This panel carries a hoist's switchgear, about 2 kg, on the open face of a cast cover. Positions are (x,y) from the hoist's suspension pin.

The casting has M5 threads at (±95,-66) and (±95,-213), and an 18 mm wire passage at (-127,-72) that must stay open. From the front come M4 screws for the mounting rail at (±100,-105), for the transformer at (-80,-195) and (-16,-195), and for the earth wire at (-100,-185). M3 screws hold a circuit board at (9,-216) and (9,-187), and a terminal strip at (42.5,-195) and (97.5,-195). Nobody can reach behind the panel once it is fitted. Two wire bundles run down its left edge and have to be tied there, near y -148 and -178.

The panel is part of the earth path. It shakes with the hoist. 3,000 yearly.

Nobody can hold a nut behind the panel, so every thread must belong to it. Sheet of 2 mm is stiff enough for 2 kg but gives an M4 screw less than three turns. The nine screw places are therefore plain holes, 7 mm for M4 and 6 mm for M3, for rivet bushes with a full thread.

The plate is 240 mm wide and runs from y -58 to -222. Its corners are cut off. At the upper left this matters: a square corner would cover the edge of the wire passage, while the slanted one stays about 4 mm clear of it.

Two 5 mm holes lie 4 mm inside the left edge. A cable tie goes through the hole and round the edge, and so holds a bundle without a clip.

The blank is laser-cut from galvanised sheet. It stays flat and needs no paint, so it keeps bare metal for the earth.

CAD program (FreeCAD, mm):

```python
"""Panel."""

import FreeCAD as App
import Part
from FreeCAD import Vector

PANEL_T = 2
RAIL_Y = -105
PANEL_SCREWS = [(x, y) for x in (-95, 95) for y in (-66, -213)]
RAIL_SCREWS = [(-100, RAIL_Y), (100, RAIL_Y)]
LOWER_ROW = -195
TRANSFORMER, TRANSFORMER_FEET = (-48, LOWER_ROW), [(-32, 0), (32, 0)]
RECTIFIER, RECTIFIER_HOLES = (13.5, LOWER_ROW), [(-4.5, -21), (-4.5, 8)]
CONTROL_STRIP, CONTROL_STRIP_HOLES = (70, LOWER_ROW), [(-27.5, 0), (27.5, 0)]
EARTH_STUD = (-100, -185)
RIVET_BUSHES = {3: (6, 8, 3.2), 4: (7, 9.5, 3.8)}  # shank, body and its height, by thread
PANEL_HALF, TIE_BRIDGE, TIE_HOLE, MOTOR_TIE, BRAKE_TIE = 120, 4, 5, -148, -178


def mirrored(points):
    """A half outline, completed about its upright axis."""
    return [*points, *[(-x, y) for x, y in reversed(points)]]


def around(centre, places):
    return [(centre[0] + x, centre[1] + y) for x, y in places]


PANEL_THREADS = {3: [*around(RECTIFIER, RECTIFIER_HOLES), *around(CONTROL_STRIP, CONTROL_STRIP_HOLES)],
                 4: [*RAIL_SCREWS, *around(TRANSFORMER, TRANSFORMER_FEET), EARTH_STUD]}


def pad(points, radius, start, end):
    """A polygon plate with rounded corners."""
    corners = [Vector(x, y, start) for x, y in points]
    plate = Part.Face(Part.makePolygon([*corners, corners[0]])).extrude(Vector(0, 0, end - start))
    upright = [e for e in plate.Edges if e.BoundBox.ZLength > (end - start) / 2]
    return plate.makeFillet(radius, upright)


def hole(shape, d, start, end, places):
    return shape.cut([Part.makeCylinder(d / 2, end - start, Vector(x, y, start)) for x, y in places])


part = pad(mirrored([(104, -222), (PANEL_HALF, -190), (PANEL_HALF, -86), (103, -58)]), 4, 0, PANEL_T)
part = hole(part, TIE_HOLE, 0, PANEL_T,
            [(TIE_BRIDGE + TIE_HOLE / 2 - PANEL_HALF, y) for y in (MOTOR_TIE, BRAKE_TIE)])
part = hole(part, 5.5, 0, PANEL_T, PANEL_SCREWS)
for d, places in PANEL_THREADS.items():
    part = hole(part, RIVET_BUSHES[d][0], 0, PANEL_T, places)

result = part
Part.show(result)
```
